The legs of a 600 g quadcopter end in hard plastic pegs. They need feet that grip smooth floors, don't sink into grass and soften a landing.

Measured from the ground, the leg's end face is at 10 mm. The peg projects downward from it to 3.6 mm. It is round outside, 7.4 mm across at the leg and 7.2 mm near its tip, with a bevelled end and a channel about 4 mm wide open on one side. The leg around it is about 9 mm wide.

At rest a foot carries 1.5 N; a hard landing can put 60 N on one. It must not drop off in flight or pull off in long grass, yet a user should be able to replace it by hand. Expect dry outdoor use from 0 to 40 °C. Annual need: 200,000.

A soft foot can hold itself on the peg, so no screw or glue is needed. I mould it in TPE, which grips floors and stretches over the peg by hand. The socket is 7.0 mm wide, 0.4 mm tighter than the peg's root, and a small barbed ring inside it resists pulling off.

The foot is 22 mm across at its widest, to spread the load on grass, and narrows to 11 mm at the leg. On a hard floor it stands on a ring between 14.8 and 18 mm across, about 82 mm². At 60 N that is 0.7 MPa.

Behind the ring runs a groove 4.2 mm high, which lets the ring give. The middle stays 1.4 mm off the floor and touches down only when the ring has yielded that far. It leaves 2 mm of rubber under the peg.

The form is fully round, and its mould parts at the widest circle.

The part in OpenSCAD (millimetres):

```openscad
// Foot.

$fn = 96;

LEAD_IN = 0.3;
LEG_FOOT_Z = 10;
PEG_D = 7.4;
PEG_Z = 3.6;
FOOT_D = 22;
FOOT_RIM_Z = 2.6;
FOOT_TOP_D = 11;
FOOT_PRESS = 0.4;  // a barbed ring in the socket grips the peg
FOOT_BARB = 0.2;
FOOT_BARB_Z = 7.5;

socket = PEG_D - FOOT_PRESS;

// points of a quadratic Bezier curve from a to c, without a itself
function bezier(a, b, c, steps = 24) =
    [for (i = [1:steps]) let (t = i / steps)
        (1 - t) * (1 - t) * a + 2 * t * (1 - t) * b + t * t * c];

module foot() {
    rotate_extrude()
        polygon(concat(
            [
                [socket / 2 + LEAD_IN, LEG_FOOT_Z],
                [socket / 2, LEG_FOOT_Z - LEAD_IN],
                [socket / 2, FOOT_BARB_Z + 0.8],
                [socket / 2 - FOOT_BARB, FOOT_BARB_Z],
                [socket / 2, FOOT_BARB_Z - FOOT_BARB],
                [socket / 2 - 0.07, PEG_Z - 0.2],
                [0, PEG_Z - 0.2],
                [0, 1.4],
                [5, 1.4],
                [5.2, 4.2],
                [6.4, 4.2],
                [7.4, 0],
                [FOOT_D / 2 - 2, 0]
            ],
            bezier([FOOT_D / 2 - 2, 0], [FOOT_D / 2 - 0.3, 0.4], [FOOT_D / 2, FOOT_RIM_Z]),
            bezier([FOOT_D / 2, FOOT_RIM_Z], [FOOT_D / 2 - 1.2, 6], [FOOT_TOP_D / 2, LEG_FOOT_Z])
        ));
}

foot();
```
